- The pivot on which a drone's arm folds for transport.
- Datum: the middle of the fork.
- Fork: two ears, each from 22 to 34 mm from the datum, with 8 mm reamed bores in cast aluminium.
- Between them turns the arm's knuckle, 43.6 mm wide, also with an 8 mm reamed bore.
- Motion: 136° by hand, several times a day.
- Load: in flight a separate lock takes the bending. While folding, the loose arm hangs on the pivot with about 25 N m, tending to tilt it in its bores.
- It must not creep out sideways, and must come out with hand tools when an arm is changed. Up to 5 mm may stand proud of each ear.
- Wet fertiliser gets in; no regular greasing.
- Four per aircraft, 1,600 a year.

The pivot has to slide through three bores in line, so it is a plain cylinder with nothing larger than the bore. At 7.95 mm it has 0.05 mm of play in the reamed holes. At 68 mm long it ends flush with the ears.

An M5 thread in each end takes a button screw whose head covers the bore's edge. That holds the pin both ways, and removing one screw frees it. Both screws are set with medium-strength thread locker, or folding and vibration would work them loose. The pin turns freely, so undoing one takes a hex key in each end.

The 25 N m acts over about 44 mm, so each end sees some 570 N. The shear plane is 12 mm in, where the thread has hollowed the pin to 30 mm². The stress is 19 MPa, so strength does not set the size. Wear does.

Grit and dry running ask for a hard surface, and fertiliser for a stainless one. 420 gives both: it is turned and tapped soft, then hardened, ground and passivated. The ends are chamfered 0.4 mm to find the bores.

The model, in FreeCAD:

```python
"""Hinge pin. Z runs along it from one end; the middle of the fork is at z = 34."""

import FreeCAD as App
import Part
from FreeCAD import Vector

PIN_D = 8
FORK_OUT = 34
Z = Vector(0, 0, 1)
PITCH = {3: 0.5, 4: 0.7, 5: 0.8, 6: 1, 8: 1.25, 12: 1, 16: 1.5}


def tapped(at, along, size, length):
    start = at - along * 0.3
    d = round(size - PITCH[size], 2)
    depth = length + 3 * PITCH[size]
    drilled = Part.makeCylinder(d / 2, depth + 0.3, start, along)
    thread = Part.makeCylinder(size / 2, length + 0.3, start, along)
    return drilled.fuse(thread)


def turned(profile):
    """A body about Z from its points (radius, height)."""
    points = [Vector(x, 0, z) for x, z in profile]
    face = Part.Face(Part.makePolygon(points + points[:1]))
    return face.revolve(Vector(0, 0, 0), Z, 360)


PIN_L, PIN_FIT, PIN_THREAD = 2 * FORK_OUT, 0.05, 13

r = (PIN_D - PIN_FIT) / 2
pin = turned([(0, 0), (r - 0.4, 0), (r, 0.4), (r, PIN_L - 0.4), (r - 0.4, PIN_L), (0, PIN_L)])
pin = pin.cut(tapped(Vector(0, 0, 0), Z, 5, PIN_THREAD))
pin = pin.cut(tapped(Vector(0, 0, PIN_L), Z * -1, 5, PIN_THREAD))

result = pin.removeSplitter()
Part.show(result)
```
